Needed: the link between an air gripper's piston and its two jaws, 3,000 a year. Datum: the piston's top face, with the jaws parallel; z up. The rod moves 1.6 mm up and 0.2 down from there.

- Piston: 2.02 mm pilot hole 2 deep, then a blind M2 thread usable to 5.6 deep.
- Fixed guide: 3.00 mm bore, z = 2.3 to 9.8, anodised aluminium, greased.
- Fixed O-ring 2.8 × 1 in a 4.72 mm gland, z = 10.1 to 11.5. The rod enters both from above.
- A buffer ring, 5.2/3.2 mm and 1 thick, hangs on the rod with its underside at z = 14.2. It meets a fixed floor with a 3.2 mm hole; metal must land before the ring is crushed.
- A 2 × 5 dowel at z = 19.7 drives two jaw arms, together 2.1 mm wide and 4.6 high, which tilt up to 15°.
- Room above the floor: 6 mm across, up to z = 24.2.
- Axial load: 100 N.

Seal and guide want a smooth, rustproof shank, and nearly everything here is round: stainless 303, turned, then ground to 2.96 mm. That leaves 0.04 mm of play in the guide and squeezes the O-ring 12%. A 2.7 mm relief lets the grinding wheel run out.

The M2 stem is 5 mm long, with a plain root that centres in the pilot hole. Its core carries 100 N / 1.8 mm² = 56 MPa.

Above the shank, a 3.4 mm neck and a 3.7 mm bead hold the stretched buffer. The bead sits 0.3 mm behind the buffer's face and lands first under overload.

The fork is 5.5 mm across with a 2.3 mm gap. Its floor, 3.5 mm below the pin, clears the tilted arms by about 0.4 mm. The dowel slips through the front prong and is tight only in the rear one. That prong lies on the anvil by a flat, so pressing bends neither.

CAD program (CadQuery, mm):

```python
"""Piston rod."""

import math
import cadquery as cq

LEAD_IN = 0.3  # on bores, forks and spigots
PIN_D = 2
PRESS_HOLE_D = PIN_D - 0.02  # reamed under size, so that the pin stays in
SLIP_HOLE_D = PIN_D + 0.01  # guides a pin without gripping it
DRIVE_PIN_L = 5
PIVOT_Z = 33.8
ROD_BORE_D = 3
ROD_PLAY = 0.04
ROD_D = ROD_BORE_D - ROD_PLAY
CLOSE_STROKE = 0.2  # clamping reserve, 2 degrees past parallel
RING_LEAD_ANGLE = 30
NECK_D, NECK_L = 3.4, 0.5
BEAD_D, BEAD_L = 3.7, 0.2
BEAD_H = NECK_L + BEAD_L  # under an overload the bead lands, before the buffer is crushed
CLIP_T = 0.8
CLIP_Z = 1
PLUG_Z = CLIP_Z + CLIP_T
PLUG_H = 4
PLUG_RECESS_H = 0.7
PISTON_GAP = 0.4  # the piston never meets the plug, so the air reaches its whole face
PISTON_Z = PLUG_Z + PLUG_H - PLUG_RECESS_H + PISTON_GAP + CLOSE_STROKE
PISTON_DECK_Z = 7.7
PISTON_H = PISTON_DECK_Z + BEAD_H
STEM_D = 2
ROD_Z = PISTON_Z + PISTON_H
STEM_L = 5
ROD_LEAD_R = LEAD_IN * math.tan(math.radians(RING_LEAD_ANGLE))  # eases the shoulder through the rod seal
ROD_PIN_Z = PIVOT_Z - ROD_Z
FORK_D, FORK_GAP, FORK_SINK_D = 5.5, 2.3, 2.2
FORK_FLATS = DRIVE_PIN_L  # one flat lies on the anvil, and the ram stops on the other with the pin flush
FORK_Z, FORK_FLOOR_Z, FORK_TOP_Z = ROD_PIN_Z - 4.5, ROD_PIN_Z - 3.5, ROD_PIN_Z + 2.2
RELIEF_D, RELIEF_W = 2.7, 0.7  # run-out for the grinding wheel
RELIEF_Z = FORK_Z - BEAD_H - RELIEF_W


def pair(x, y):
    return [(-x, y), (x, y)]


# stem, shank, relief, bead and neck for the closing buffer, and head
rod = (
    cq.Workplane("XZ")
    .polyline([
        (0, -STEM_L), (STEM_D / 2, -STEM_L), (STEM_D / 2, 0), (ROD_D / 2 - ROD_LEAD_R, 0), (ROD_D / 2, LEAD_IN),
        (ROD_D / 2, RELIEF_Z), (RELIEF_D / 2, RELIEF_Z), (RELIEF_D / 2, FORK_Z - BEAD_H),
        (BEAD_D / 2, FORK_Z - BEAD_H), (BEAD_D / 2, FORK_Z - NECK_L), (NECK_D / 2, FORK_Z - NECK_L), (NECK_D / 2, FORK_Z),
        (FORK_D / 2, FORK_Z), (FORK_D / 2, FORK_TOP_Z), (0, FORK_TOP_Z),
    ])
    .close()
    .revolve(360, (0, 0, 0), (0, 1, 0))
    .faces("<Z or >Z")
    .edges()
    .chamfer(LEAD_IN)
)

# fork, flared at both ends for the jaws' arms
fork_end = math.sqrt(FORK_D**2 - FORK_GAP**2) / 2
fork = (
    cq.Workplane("XY", origin=(0, 0, FORK_FLOOR_Z))
    .rect(FORK_D, FORK_GAP)
    .extrude(FORK_TOP_Z - FORK_FLOOR_Z)
    .pushPoints(pair(fork_end + FORK_GAP / 2 - LEAD_IN, 0))
    .polygon(4, 2 * FORK_GAP)
    .extrude(FORK_TOP_Z - FORK_FLOOR_Z)
)
rod = rod.cut(fork)

# flats
rod = rod.intersect(cq.Workplane("XY").rect(2 * FORK_D, FORK_FLATS).extrude(2 * FORK_TOP_Z, both=True))

# the drive pin slips through the front prong and is tight only in the rear one, so that pressing it bends neither
rod = (
    rod.copyWorkplane(cq.Workplane("XZ", origin=(0, -FORK_FLATS / 2, 0)))
    .pushPoints([(0, ROD_PIN_Z)])
    .hole(PRESS_HOLE_D, FORK_FLATS)
    .pushPoints([(0, ROD_PIN_Z)])
    .cskHole(SLIP_HOLE_D, FORK_SINK_D, 90, FORK_FLATS / 2)
)

result = rod
```
